Needed: 300 a year of a support that holds a cable ring above the turret of a welding robot. From the ring, a 16 mm harness loops over to the moving arm.

Datum: the M8 thread in the turret's milled pad, 15 mm deep, pointing up.
- On two adjoining sides of the pad the turret rises as a wall, 18 and 22 mm from the thread's axis. The support must clear both.
- The ring's foot is 30 x 24 mm and must sit 56 mm above the pad, centred over the thread.
- The foot has two M3 screws, at (9, 8.5) and (−9, −8.5) mm from the centre. Its underside is flat and closed in the middle.
- The ring's centre is 26 mm above its foot. Allow for 50 N from the harness there, in any direction.
- The support's angle about the thread is set at assembly, to lead the harness fairly into its loop.

One thread in the turret and a free angle call for one central screw. The post is a block of 6061, 30 x 24 x 56 mm with 3 mm corners, milled in two set-ups and painted black. Its section repeats the ring's foot. When the post is turned, its rounded corners sweep a radius of 18 mm, which just reaches the nearer wall; the 0.5 mm of play round the screw lets the post be held off it.

A screw through the full height would be long and its head would lift the ring. So the 9 mm hole is counterbored 14 mm wide and 28 mm deep. An M8 x 40 then grips 28 mm of post and 12 mm of turret, and its head lies hidden under the foot.

The harness tips the post with 50 × 0.082 = 4.1 N m. Over half the width, 12 mm, that is about 340 N, small beside the clamping force of an M8. The two M3 threads are 10 mm deep and lie on a diagonal, which leaves 3.9 mm of metal between them and the counterbore.

The part in FreeCAD (millimetres):

```python
"""Harness post."""

import math
import FreeCAD as App
import Part
from FreeCAD import Vector

PITCH = {3: 0.5, 4: 0.7, 5: 0.8, 6: 1, 8: 1.25, 10: 1.5, 12: 1.75, 14: 2}
CLEAR = {3: 3.4, 4: 4.5, 5: 5.5, 6: 6.6, 8: 9, 10: 11, 12: 13.5, 14: 15.5}
DRILL_POINT = 140

POST = (30, 24, 56)
POST_CORNER = 3
POST_HOLE = (8, (14, 28))  # screw size, counterbore diameter and depth
GUIDE_POINTS = [(9, 8.5), (-9, -8.5)]
POST_TAPS = (3, 10)  # thread size and depth


def pad(width, height, radius, amount):
    """A rounded rectangle, extruded from the XY plane."""
    box = Part.makeBox(width, height, amount, Vector(-width / 2, -height / 2, 0))
    corners = [e for e in box.Edges if e.BoundBox.ZLength > amount / 2]
    return box.makeFillet(radius, corners)


def drill_tapped(shape, points, top, size, depth):
    """Cuts blind threads; a blind thread's core hole runs three pitches deeper and ends in the drill's point."""
    core = (size - PITCH[size]) / 2
    end = top - depth - 3 * PITCH[size]
    point = core / math.tan(math.radians(DRILL_POINT / 2))
    for x, y in points:
        shape = shape.cut(Part.makeCylinder(size / 2, depth, Vector(x, y, top - depth)))
        shape = shape.cut(Part.makeCylinder(core, top - end, Vector(x, y, end)))
        shape = shape.cut(Part.makeCone(0, core, point, Vector(x, y, end - point)))
    return shape


part = pad(*POST[:2], POST_CORNER, POST[2])

size, (wide, sunk) = POST_HOLE
part = part.cut(Part.makeCylinder(CLEAR[size] / 2, POST[2]))
part = part.cut(Part.makeCylinder(wide / 2, sunk, Vector(0, 0, POST[2] - sunk)))

part = drill_tapped(part, GUIDE_POINTS, POST[2], *POST_TAPS)

result = part.removeSplitter()
Part.show(result)
```
